Flash from die-casting must not fall into the linkage of a gripper through the open ends of its slot. Each side of the housing needs a cover.

- The side is a flat face, 62 mm wide, leaning 6° outward. Datum: its lower edge, on the centre line.
- The slot is 22 mm wide and opens 7 mm above the datum. Cover it to at least 55 mm up; the finger's root closes most of what lies above.
- Tapped M5 holes: 24 mm to each side of the centre, 7 and 51 mm up.
- A moving lever inside comes within 2 mm of the face, so nothing may project inward.
- Hot splashes, water-based release agent; no load.
- Removable for cleaning.
- 300 a year.

With no load and a flat face to sit on, a flat sheet is enough. It is laser-cut from 1.5 mm stainless 304, which stands the release agent without paint, and tumbled to take off the burr.

The sheet is 62 mm wide, the full width of the face, and 58 mm long. That covers the slot past the 55 mm asked and leaves 7 mm beyond the upper screws. There is no fold or rib, because the lever behind it has only 2 mm to spare.

Four 5.5 mm holes take the M5 screws with room for the tolerance of the tapped holes. The corners are rounded to 2 mm for the hands that clean it. The part is symmetrical, so one piece fits either side and either way round.

CAD program (FreeCAD, mm):

```python
"""Side cover."""

import FreeCAD as App
import Part
from FreeCAD import Vector

M5_CLEAR = 5.5
WALL = 20
SLOT = 22
WALL_Y = SLOT / 2 + WALL
SHEET_T, COVER_L, COVER_SCREW_IN = 1.5, 58, 7
COVER_R = 2
COVER_SCREW_Y = 24
COVER_HOLES = [(y, along) for y in (-COVER_SCREW_Y, COVER_SCREW_Y) for along in (COVER_SCREW_IN, COVER_L - COVER_SCREW_IN)]

plate = Part.makeBox(2 * WALL_Y, COVER_L, SHEET_T, Vector(-WALL_Y, 0, 0))
corners = [e for e in plate.Edges if e.BoundBox.ZLength > SHEET_T / 2]
plate = plate.makeFillet(COVER_R, corners)

holes = [Part.makeCylinder(M5_CLEAR / 2, SHEET_T + 2, Vector(y, along, -1)) for y, along in COVER_HOLES]
cover = plate.cut(holes)

result = cover
Part.show(result)
```
